We need 400 of these axles a year, two per tape winder. Each carries a vee guide wheel at the rim of a spinning track. The play between wheel and track must be set to 0.02 mm after assembly, from the front, with 0.2 mm of travel each way, and then locked.

Heights count from the floor of a blind seat in the housing, 8.00 mm across and 1.6 mm deep. In line with it, a 3.02 mm hole runs through the cover, which lies between 15.7 and 22.2 mm. The wheel's bore is 4 mm, its inner ring is 6.3 mm across, and it stands from 1.93 to 8.28 mm. A loose sleeve, 4.1 mm in the bore and 5.5 mm outside, fills the space from wheel to cover. Rotating arms sweep past at 27.1 mm.

The track pushes the wheel along its axis with up to 118 N, an estimate still to be tested, at a radius of 5.94 mm. The place is greasy and collects lint.

The wheel has to shift by hundredths of a millimetre and then stay put, so its journal stands 0.2 mm off the axis on which the part turns. A quarter turn either way from the middle uses the whole travel.

The thrust tips the wheel with 118 × 5.94 = 700 N mm. Foot and tip therefore both bear: a 7.98 mm foot in the housing and a 3 mm tip in the cover.

An M3 thread on the tip takes a thin nut on the cover. The nut draws the 5.5 mm shoulder, the wheel's inner ring and the sleeve against the cover. For this the 3.99 mm journal ends 0.5 mm short of the cover, and the foot floats 0.1 mm off its seat's floor. The tip ends 2.4 mm below the arms. Its screwdriver slot lies along the throw and so shows the setting.

The part is turned from stainless 303, which cuts freely and needs no plating that would alter the fits.

The model, in FreeCAD:

```python
"""Wheel eccentric. Z = 0 lies 0.8 mm below the floor of the foot's seat, so heights here are 0.8 mm more than in the brief."""

import FreeCAD as App
import Part
from FreeCAD import Vector

SLIP = 0.02  # play of a locating fit
SHAFT_EDGE = 0.3
HOUSING_T = 16.5
COVER_T = 6.5
GROOVE_FLOOR = 2.4
DOWEL_D = 3
TRACK_Z = 3.9
TRACK_T = 4
WHEEL_BORE = 4
WHEEL_W = 6.35
WHEEL_Z = TRACK_Z + (TRACK_T - WHEEL_W) / 2
THROW = 0.2
AXLE_FOOT_D = 8
AXLE_FOOT_Z = 0.8
AXLE_FLOAT = 0.1
JOURNAL_D = WHEEL_BORE - 0.01
JOURNAL_SHORT = 0.5
SLEEVE_D = 5.5
TIP_D = DOWEL_D
TIP_OUT = 2.5
TIP_SLOT_W = 0.5
TIP_SLOT = 0.8
COVER_NUT_Z = HOUSING_T + COVER_T
WHEEL_ECCENTRIC = WHEEL_Z, HOUSING_T - JOURNAL_SHORT, COVER_NUT_Z + TIP_OUT  # ends of shoulder, journal and tip; the arms hide its nut


def turned(steps, start=0, edge=SHAFT_EDGE):
    """A shaft along Z through (diameter, end) steps, chamfered at both ends."""
    cylinders = []
    for d, end in steps:
        cylinders.append(Part.makeCylinder(d / 2, end - start, Vector(0, 0, start)))
        start = end
    shaft = cylinders[0].multiFuse(cylinders[1:]).removeSplitter()
    circles = [e for e in shaft.Edges if isinstance(e.Curve, Part.Circle)]
    circles.sort(key=lambda e: e.CenterOfMass.z)
    return shaft.makeChamfer(edge, [circles[0], circles[-1]])


def eccentric(shoulder, journal, tip):
    """It turns on its foot and its tip; the nut on the tip draws shoulder, bearing and sleeve tight, and so locks it."""
    axle = turned([(AXLE_FOOT_D - SLIP, GROOVE_FLOOR), (TIP_D, tip)], AXLE_FOOT_Z + AXLE_FLOAT)
    base = Vector(THROW, 0, GROOVE_FLOOR)
    axle = axle.multiFuse([
        Part.makeCylinder(SLEEVE_D / 2, shoulder - GROOVE_FLOOR, base),
        Part.makeCylinder(JOURNAL_D / 2, journal - GROOVE_FLOOR, base),
    ]).removeSplitter()
    slot = Part.makeBox(JOURNAL_D, TIP_SLOT_W, TIP_SLOT, Vector(-JOURNAL_D / 2, -TIP_SLOT_W / 2, tip - TIP_SLOT))
    return axle.cut(slot)


result = eccentric(*WHEEL_ECCENTRIC)
Part.show(result)
```
